The power cable of a telescoping fork ends at a clip on the fork itself. There is nothing to screw that clip to, so we need a seat for it: one a fork, 800 a year.

x counts from the fork's middle. The fork is a channel whose side flange is 5 mm thick, from x = -65 to -60, with a flat top edge. The cable, 9 mm thick, runs lengthwise above that edge at x = -49. Its clip is 10 mm wide and lies flat; its M4 screw sits 12 mm from the cable, on the side toward the fork's middle. There is no access from below for a nut.

A spring pulls the cable lengthwise with about 35 N, all the time. Another plate slides past 1.5 mm outside the flange, so nothing may stand out there. A motor 60 mm wide lies along the channel's middle, up to 7 mm below the flange's top. Its terminal box, 40 mm wide, ends just ahead of the clip and rises 15 mm above the flange's top.

The cable runs 11 mm inside the flange and its screw 23 mm inside, so the seat is a small shelf that reaches inward from the flange's top. It measures 34 by 18 mm. The outer edge is flush with the flange, which keeps the 1.5 mm gap to the sliding plate. The inner end goes 6 mm past the screw.

At 5 mm thick it takes seven turns of M4, so no nut is needed below. The pull is slight: 35 N at 13.5 mm from the flange's middle twists the joint with 0.5 N m. A weld along 18 mm of flange holds that easily. It runs inside, under the shelf, since a bead on the outside would stand out into the 1.5 mm gap.

The part is a flat S235 blank, laser-cut with 2 mm corners, tapped once and welded on. The hole lies on its centreline, so the same piece turned half round fits the other fork. It stays wholly above the flange's edge, and so clears the motor by 7 mm. Its inner end, at x = -31, stays 11 mm to the side of the terminal box.

CAD program (CadQuery, mm):

```python
"""Clip seat. Lies on the base's flange, and takes the trailing cable's pull; x counts from the fork's middle."""

import cadquery as cq

BASE_HALF = 65
SHEAVE_AT = (19, 524)
SHEAVE_R = 68
CLIP_REACH = 12
CLIP_SEAT = (34, 18, 5)

length, width, t = CLIP_SEAT
seat = (
    cq.Workplane("XY", origin=(-BASE_HALF, 0, 0))
    .box(length, width, t, centered=(False, True, False))
    .edges("|Z")
    .fillet(2)
    .faces(">Z")
    .workplane(origin=(SHEAVE_AT[0] - SHEAVE_R + CLIP_REACH, 0, 0))
    .hole(4)
)

result = seat
```
